When a two-gel electrophoresis cell runs only one gel, this blank fills the other place and closes the inner buffer chamber. Origin: middle of the foot, on the sealing face.
- Replaces a cassette 100 x 100 mm and 6.5 mm thick.
- In front, a 4 mm silicone cord runs down y = ±43 and across at z = 4.5. It stands 1.3 mm proud of its groove and is pressed until 0.4 mm of gap remains.
- Behind, at 6.5 mm, a clamp bears on two rails at y = ±43, 2.5 mm wide, from z = 1 to 95, and on three pads at y = -19, 0 and 19, from z = 1 to 10. Together they push with up to 200 N.
- Lowered by hand past the loose cord, between walls 101 mm apart.
- Buffer at up to 70 °C, about 1 kPa.
- 10,000 a year.

The blank must be 6.5 mm thick where it is clamped, but a solid plate of that thickness would cool slowly in the mould and sink. So it is a 3 mm panel of injection-moulded PC with a 3.5 mm rib behind.

The rib is 2.5 mm wide and follows the cord: down y = ±43 and across at z = 4.5, closed by a top run at z = 95.5. The rails and pads land on it, so the clamp load goes straight through to the cord and the panel isn't bent. The water's 1 kPa alone is a light load for it.

The front face is flat for sealing, with a 1 mm chamfer all round so that it slides down past the proud cord. The panel is 100 mm wide, which leaves about 0.5 mm to each wall. Its top rises in a low arch, 4 mm high. The rib has 1° of draft and the mould needs no slides.

The model, in build123d:

```python
"""Buffer dam."""

from build123d import *

RIB_DRAFT = 1
SEAL_Y = 43  # the cord, the sides of the rib and the clamp's rails all lie on this line
GEL_SIZE = 100
GEL_T = 6.5
DAM_WALL, DAM_RIB, DAM_LEAD, HUMP_W, HUMP_H = 3, 2.5, 1, 62, 4
SEAL_Z = 4.5


def drafted(builder, reach, angle=RIB_DRAFT):
    """A sketch extruded along the vector reach, its sides leaning in by the angle."""
    way, solids = Vector(reach), []
    for face in builder.sketch.faces():
        solid = Solid.extrude(face, way)
        sides = [f for f in solid.faces() if abs(f.normal_at().dot(way)) < 0.01]
        solids.append(solid.draft(sides, Plane(face.center(), z_dir=way), angle))
    return solids


def hump(half, top):
    """Outline of the dam: square shoulders at the height top, an arc between them."""
    with BuildSketch() as shape:
        with BuildLine():
            arc = ThreePointArc((-HUMP_W / 2, top), (0, top + HUMP_H), (HUMP_W / 2, top))
            FilletPolyline(arc @ 1, (half, top), (half, top - GEL_SIZE), (-half, top - GEL_SIZE), (-half, top), arc @ 0, radius=2)
        make_face()
    return shape.sketch


with BuildPart() as dam:
    with BuildSketch(Plane.YZ):
        add(hump(GEL_SIZE / 2, GEL_SIZE))
    extrude(amount=-DAM_WALL)
    chamfer(dam.faces().sort_by(Axis.X)[-1].edges(), DAM_LEAD)
    # a rib behind the gasket's line brings it to a cassette's thickness
    with BuildSketch(Plane.YZ.offset(-DAM_WALL)) as rib:
        for grow, mode in ((DAM_RIB / 2, Mode.ADD), (-DAM_RIB / 2, Mode.SUBTRACT)):
            with Locations((0, GEL_SIZE / 2)):
                RectangleRounded(2 * (SEAL_Y + grow), GEL_SIZE - 2 * (SEAL_Z - grow), 2 + grow, mode=mode)
    add(drafted(rib, (DAM_WALL - GEL_T, 0, 0)))

result = dam.part
```
